- Push button and charging-port cover at one pole of a cat ball. It opens by fingernail and stays attached under a 50 N pull.
- Datum: ball centre, z towards the pole, y up, in mm.
- Light ring round it: bore radius 10, outside flush at 21.5 radius. Its lower edge is at z 17.67, with free space behind it at 0, 180 and 270 degrees.
- Deck below: z 14.9. At 90 degrees (+y) it has a slot, radius 11.05 to 12.45, 46 degrees long; in front of the slot the ring leaves 1.0 over the deck. The ring goes in last.
- Switch stem: 2.5 wide, top z 18.8. It stops anywhere on a circle of 3.1 radius, and recedes up to 0.2. Stroke 0.25, 1.8 N.
- When open, it gives way to plug corners that reach 8.8 from the axis.
- Outside: the ball's football pattern, with a pentagon on the pole, and a power symbol.
- Dust, saliva, splashes. 200,000 a year.

Button, seal and hinge all need to flex, so the cap is one compression-moulded silicone piece.

The stem's outer edge can lie 3.1 + 1.25 = 4.35 mm from the axis. A round pad of 4.5 mm radius covers every position. It hangs 0.3 mm over the stem, so the switch isn't held down at rest.

The skirt stands on the deck and carries the rim. It spans 250 degrees and leaves the top free, where the flap bends. Three beads reach 0.35 mm under the ring and hold the cap shut. A rib round the rim is 0.1 mm larger in radius than the bore and keeps splashes out.

The tether is 1.2 mm thick and about 7.5 mm wide: 9 mm² at 8 MPa is 72 N, to be tested. The ring squeezes it by 0.2 mm on the deck, and its T-head stands in the slot behind. The top carries a pentagon with five radial grooves and a recessed power symbol.

The part in CadQuery (millimetres):

```python
"""Power cap."""

import math
import cadquery as cq

ball_r = 21.5
groove_w = 0.5
groove_depth, groove_floor = 0.3, 0.35
ring_bore_r = 10
cap_r = ring_bore_r - 0.1
symbol_r, symbol_line, symbol_mouth, symbol_bar = 2.05, 0.5, 35, (-0.6, 2.2)
lead_in = 0.3
root_round = 0.25
slip = 0.05
skin_wall = 1.2
shell_r = ball_r - skin_wall
deck_under, deck_top = 13.8, 14.9
cap_rim_z, cap_seal, cap_seal_z = 18.1, 0.2, (18.3, 18.45, 18.7)
skirt_r, skirt_foot_r, skirt_span = 8.7, 9.5, 250
cap_bead_r, cap_bead_z, cap_bead_angles, cap_bead_span = 10.35, (17.2, 16.4), (0, 180, 270), 54
tether_t = 1.2
tether_span = 46
tether_head_r = (11.1, 12.4)
pad_r, pad_gap = 4.5, 0.3
board_t = 0.8
end_board_z = 10
end_board_face = end_board_z + board_t
switch_h = 8
pad_z = end_board_face + switch_h + pad_gap


def across(radius, offset):
    """On a sphere about the centre: the distance from the axis at a height, or the height at a distance."""
    return math.sqrt(radius**2 - offset**2)


def polar(radius, angle):
    return radius * math.cos(math.radians(angle)), radius * math.sin(math.radians(angle))


def sector(section, middle, span):
    """A closed half section (r, z), swept over a span about the axis."""
    return section.revolve(span, (0, 0), (0, 1)).rotate((0, 0, 0), (0, 0, 1), middle - span / 2)


def ball(radius):
    """A sphere about the centre, with its poles on the y axis, clear of the cap."""
    return cq.Workplane("XY").sphere(radius).rotate((0, 0, 0), (1, 0, 0), 90)


def direction(from_pole, from_top):
    z, off_axis = polar(1, from_pole)
    y, x = polar(off_axis, from_top)
    return cq.Vector(x, y, z)


# The pentagon at the pole, and the five nearest to it
pentagon_step = math.degrees(math.atan(2))
pole = direction(0, 0)
pentagon_centres = [direction(pentagon_step, 72 * k) for k in range(5)]


def panel(sides):
    """One raised panel about z, with a corner towards +x."""
    near = pentagon_centres[0]
    edge_angle = (pole * 2 + near).getAngle(pole + near * 2)
    corner_r = math.sin(edge_angle / 2) / math.sin(math.pi / sides)
    corners = [cq.Vector(*polar(corner_r, 360 / sides * k), across(1, corner_r)) for k in range(sides)]
    lean_out = (groove_w - groove_floor) / 2 / groove_depth
    crest = ball_r + groove_depth
    flank = [(r, groove_w / 2 + (r - ball_r) * lean_out) for r in (0, crest)]
    part = (
        cq.Workplane("XY", origin=(0, 0, ball_r * corners[0].z - 2))
        .box(2 * ball_r, 2 * ball_r, ball_r, centered=(True, True, False))
        .intersect(ball(ball_r))
    )
    for a, b in zip(corners, corners[1:] + corners[:1]):
        inward = a.cross(b).normalized()
        away = (a + b) * -1
        seam = cq.Plane(origin=(0, 0, 0), xDir=away, normal=away.cross(inward))
        part = part.intersect(
            cq.Workplane(seam)
            .polyline([*flank, (crest, crest), (0, crest)]).close()
            .revolve(360, (0, 0), (0, 1))
        )
    return part.val()


def panels():
    """The panels that the cap reaches: the pentagon at the pole and the hexagons round it."""
    def placed(shape, middle, corner):
        middle = middle.normalized()
        plane = cq.Plane(origin=(0, 0, 0), xDir=corner - middle * corner.dot(middle), normal=middle)
        return shape.moved(cq.Location(plane))

    hexagon = panel(6)
    hexagons = [placed(hexagon, pole + a + b, pole * 2 + a)
                for a, b in zip(pentagon_centres, pentagon_centres[1:] + pentagon_centres[:1])]
    return [placed(panel(5), pole, pentagon_centres[0])] + hexagons


def football():
    part = ball(ball_r - groove_depth)
    for raised in panels():
        part = part.union(raised)
    return part


def power_symbol():
    inner, outer = symbol_r - symbol_line / 2, symbol_r + symbol_line / 2
    start, end = 90 + symbol_mouth, 90 - symbol_mouth
    return (
        cq.Workplane("XY", origin=(0, 0, ball_r - 1))
        .moveTo(*polar(outer, start))
        .threePointArc(polar(outer, 270), polar(outer, end))
        .tangentArcPoint(polar(inner, end), relative=False)
        .threePointArc(polar(inner, 270), polar(inner, start))
        .tangentArcPoint(polar(outer, start), relative=False)
        .close()
        .moveTo(0, sum(symbol_bar) / 2)
        .slot2D(symbol_bar[1] - symbol_bar[0] + symbol_line, symbol_line, 90)
        .extrude(2)
        .cut(ball(ball_r - groove_depth))
    )


catch_z = across(shell_r, ring_bore_r)
head_crown = shell_r - slip

# Dome with a round pad that finds the switch at any angle of the core
pad_root_r = pad_r + lead_in
dome_mid_r = (pad_root_r + skirt_r) / 2
cap = (
    cq.Workplane("XZ")
    .moveTo(0, pad_z)
    .lineTo(pad_r, pad_z)
    .lineTo(pad_root_r, across(shell_r, pad_root_r))
    .threePointArc((dome_mid_r, across(shell_r, dome_mid_r)), (skirt_r, across(shell_r, skirt_r)))
    .lineTo(skirt_r, cap_rim_z)
    .lineTo(cap_r, cap_rim_z)
    .lineTo(cap_r, ball_r + 1)
    .lineTo(0, ball_r + 1)
    .close()
    .revolve(360, (0, 0), (0, 1))
    .intersect(football())
    .cut(power_symbol())
)

# A rib all round the rim presses on the ring's bore, against dust and splashes
seal = (
    cq.Workplane("XZ")
    .polyline([(cap_r, cap_rim_z), (cap_r + cap_seal, cap_seal_z[0]), (cap_r + cap_seal, cap_seal_z[1]),
               (cap_r, cap_seal_z[2]), (skirt_foot_r, cap_seal_z[1])])
    .close()
    .revolve(360, (0, 0), (0, 1))
)
cap = cap.union(seal)

# The skirt stands on the deck, and stops short of the top, where the flap bends; its beads catch under the ring
skirt = (
    cq.Workplane("XZ")
    .polyline([(skirt_r, cap_rim_z), (skirt_r, deck_top), (skirt_foot_r, deck_top),
               (cap_r, cap_bead_z[1]), (cap_r, cap_rim_z)])
    .close()
)
cap = cap.union(sector(skirt, 270, skirt_span))
for angle in cap_bead_angles:
    bead = (
        cq.Workplane("XZ")
        .polyline([(skirt_foot_r, catch_z), (cap_r, cap_bead_z[1]), (cap_bead_r, cap_bead_z[0]),
                   (cap_bead_r, across(shell_r, cap_bead_r)), (ring_bore_r, catch_z)])
        .close()
    )
    cap = cap.union(sector(bead, angle, cap_bead_span))

# The tether runs down to the deck and out under the ring; its T-head stands in the deck's slot and behind the ring's bar
inner, outer = tether_head_r
head_mid_r = (inner + outer) / 2
tether = (
    cq.Workplane("XZ")
    .moveTo(skirt_r, cap_rim_z)
    .lineTo(skirt_r, deck_top)
    .lineTo(inner, deck_top)
    .lineTo(inner, deck_under + lead_in)
    .lineTo(inner + lead_in, deck_under)
    .lineTo(outer - lead_in, deck_under)
    .lineTo(outer, deck_under + lead_in)
    .lineTo(outer, across(head_crown, outer))
    .threePointArc((head_mid_r, across(head_crown, head_mid_r)), (inner, across(head_crown, inner)))
    .lineTo(inner, deck_top + tether_t)
    .lineTo(cap_r, deck_top + tether_t)
    .lineTo(cap_r, cap_rim_z)
    .close()
)
rounds = [(skirt_r, deck_top), (inner, across(head_crown, inner)),
          (inner, deck_top + tether_t), (cap_r, deck_top + tether_t)]
tether = (
    sector(tether, 90, tether_span)
    .edges("%CIRCLE")
    .filter(lambda e: any(math.dist((e.radius(), e.Center().z), corner) < 0.01 for corner in rounds))
    .fillet(root_round)
)
cap = cap.union(tether)

result = cap
```
